- Task: pass an actuator rod's pull to the crank of a robot finger. Four to a hand, 8,000 a year.
- Pin to pin: 12.8 mm. Both pins are parallel, with 2.48 mm shanks.
- Upper end: turns between crank cheeks 5.2 mm apart, on a pin held in those cheeks.
- Lower end: takes the rod's tongue, 3 mm thick, with a round end of 2.5 mm radius about the pin. This pin goes in from one side only, and has a head 3.6 mm across. It has to come out again when the finger is changed.
- Load: 100 N along the rod at stall, with the link leaning up to 15°, so 104 N in the link.
- Surroundings: open to the room and to dust, greased at the pins.

A narrow eye at one end and a wide fork at the other would take slow milling in stainless steel. At 8,000 a year a mould pays, so the link is metal injection moulded in 316. Its bores are made afterwards in one set-up, because moulding alone won't hold 0.02 mm of play.

The upper part is a plain bar, 5 mm wide and 4.4 mm deep, with 0.1 mm a side in the crank. The lower end is a barrel of 5.2 mm diameter and 9 mm length. Its 3.2 mm slot ends 2.8 mm above the pin, 0.3 mm clear of the tongue.

One side of the barrel has a seat for the pin's head. The other, 2.9 mm thick, has a pilot bore and 1.6 mm of M1.6 thread, so the pin needs no nut. Beside the slot's floor the bar is down to two webs of 0.9 × 4.4 mm: 104 N / 7.9 mm² = 13 MPa.

The part in build123d (millimetres):

```python
"""Drive link."""

import math
from build123d import *

BORE = 2.5
PIN_THREAD = 1.6
PILOT_BORE = 2.4
PILOT_DEEP = 0.5
RUN_OUT_D = 1.65
RUN_OUT = 0.8
THREAD_L = 2.4
THREAD_START = PILOT_DEEP + RUN_OUT
FAR_CHEEK = THREAD_START + THREAD_L
HEAD_SEAT = 3.8
SIDE_PLAY = 0.1  # each side of a tongue in its fork
LEAD_IN = 0.3
LINK_L = 12.8
CRANK_IN = 2.6
FORK_HALF, FORK_IN, FORK_SEAT, FORK_TOP, BARREL_D = 4.5, 1.6, 3.6, 2.8, 5.2
LINK_HALF = CRANK_IN - SIDE_PLAY
EYE_END_R = 2.2
ORIGIN = Vector(0, 0)


def side(x=0):
    """A sketch plane in y and z; it extrudes toward +x."""
    return Plane.YZ.offset(x)


def span(x, y, z):
    """A box from, to on each axis; one number stands for plus and minus."""
    x, y, z = (sorted(v) if isinstance(v, tuple) else (-v, v) for v in (x, y, z))
    return Solid.make_box(x[1] - x[0], y[1] - y[0], z[1] - z[0], Plane((x[0], y[0], z[0])))


def drilled(d, start, way, depth, point=False):
    """A hole from start along way; a blind one ends in the drill's point."""
    plane = Plane(start, z_dir=way)
    hole = Solid.make_cylinder(d / 2, depth, plane)
    return hole.fuse(Solid.make_cone(d / 2, 0, 0.3 * d, plane.offset(depth))) if point else hole


def across(point, d, x0=-10, x1=10):
    return drilled(d, (min(x0, x1), *tuple(point)[:2]), (1, 0, 0), abs(x1 - x0))


def pin_bores(*points):
    """Reamed through a tongue."""
    return [across(point, BORE) for point in points]


def pin_seats(shoulder, *points, bore=BORE):
    """Reamed through a fork's near cheek; bored for the pilot and tapped in its far cheek, which begins at x = shoulder."""
    far = math.copysign(1, shoulder)
    steps = [(PILOT_BORE, PILOT_DEEP), (RUN_OUT_D, THREAD_START), (PIN_THREAD, FAR_CHEEK + 1)]
    return [across(point, d, shoulder, end) for point in points for d, end in [(bore, -10 * far), *((d, shoulder + deep * far) for d, deep in steps)]]


def head_seats(x, *points):
    return [across(point, HEAD_SEAT, x, math.copysign(10, x)) for point in points]


def lead_in(d, start, way):
    return Solid.make_cone(d / 2 + LEAD_IN, 0, d / 2 + LEAD_IN, Plane(start, z_dir=way))


def pin_lead_ins(x, *points, bore=BORE):
    """Chamfers in the face at x, by which a pin finds a tongue's bore."""
    return [lead_in(bore, (x, *tuple(point)[:2]), (-x, 0, 0)) for point in points]


def drive_link_blank():
    """As it is moulded: a plain bar on a forked barrel."""
    with BuildPart() as blank:
        with BuildSketch(side()) as bar:
            Rectangle(2 * EYE_END_R, LINK_L + EYE_END_R, align=(Align.CENTER, Align.MIN))
            palm, back = bar.vertices().group_by(Axis.Y)[-1].sort_by(Axis.X)
            fillet(back, 2)
            fillet(bar.vertices().sort_by_distance(palm)[0], 0.5)
        extrude(amount=LINK_HALF, both=True)
        add(across(ORIGIN, BARREL_D, -FORK_HALF, FORK_HALF))
        add(span(FORK_IN, 5, (-5, FORK_TOP)), mode=Mode.SUBTRACT)
    return blank.part


with BuildPart() as link:
    add(drive_link_blank())
    add(pin_seats(-FORK_IN, ORIGIN) + pin_bores((0, LINK_L)) + pin_lead_ins(LINK_HALF, (0, LINK_L)), mode=Mode.SUBTRACT)
    add(head_seats(FORK_SEAT, ORIGIN), mode=Mode.SUBTRACT)

result = link.part
```
